- The fixed rod inside a landing leg's shock absorber. In a hard landing a tube is drawn off it, and crushes two cartridges against a piston on the rod's end.
- Root: a rod end with an M12 stud, of which 24 mm enter this part.
- From the root end outward, the rod passes a guide 54 mm long (bare 6061, bored to suit), then a cartridge of 115 mm, a 4 mm plate and another cartridge of 115 mm. The cartridges are bought, with a 21 mm bore.
- Then comes the piston, 15 mm thick, with a 9 mm hole through its middle.
- Load: 2 kN of pull, over 100 mm of travel in the guide.
- Crushed cartridges are changed by hand, so the piston must come off.
- 16 a year.

Guide, cartridges and plate add up to 54 + 115 + 4 + 115 = 288 mm, and the rod is just that long, so the piston seats on its end face with the cartridges filling the space.

A diameter of 20 mm passes the 21 mm bores with 0.5 mm to spare all round. It is also a stock size: bright 6061 bar needs only facing and tapping at both ends on a lathe. Its bare surface would not do in the guide, though: aluminium on aluminium galls when dry, the more so in vacuum, and a rod that seizes pulls with more than 2 kN. So the rod is hard anodised 0.03 mm thick, with its threads plugged, and rubbed with molybdenum disulphide. Half of the layer grows outward, which makes the diameter 20.03 mm; the guide's bore of 20.1 mm leaves it 0.07 mm of play.

The root has an M12 thread, 27 mm deep for the stud's 24 mm. This is the weakest section, π/4 × (20² − 12²) = 201 mm², so 2 kN make 10 MPa. Steel would gain nothing here.

The other end has M8, 17 mm deep. An M8 screw carries 2 kN at about 55 MPa, and one key frees the piston when the cartridges are changed.

The model, in CadQuery:

```python
"""Absorber rod."""

import cadquery as cq

CUP_NOSE = 30
ROD_D = 20  # bare bar; hard anodising, with the threads plugged, adds 0.03
PLUG_END = 84
CARTRIDGE_LONG = 115
CARTRIDGE_PLATE = 4
ROD_TOP = PLUG_END + 2 * CARTRIDGE_LONG + CARTRIDGE_PLATE
PITCH = {2: 0.4, 2.5: 0.45, 3: 0.5, 4: 0.7, 5: 0.8, 6: 1, 8: 1.25, 10: 1.5, 12: 1.75, 16: 2}


def tap(size, deep):
    """Blind tapped holes: the thread, then the core hole and the drill's point."""
    core, floor = (size - PITCH[size]) / 2, deep + 2 * PITCH[size]
    return (
        cq.Workplane("XZ")
        .polyline([(0, 0), (size / 2, 0), (size / 2, deep), (core, deep), (core, floor), (0, floor + 0.6 * core)])
        .close()
        .revolve(360, (0, 0), (0, 1))
    )


long = ROD_TOP - CUP_NOSE
rod = (
    cq.Workplane("XY")
    .circle(ROD_D / 2)
    .extrude(long)
    .cut(tap(12, 27))
    .cut(tap(8, 17).rotate((0, 0, 0), (1, 0, 0), 180).translate((0, 0, long)))
)

result = rod
```
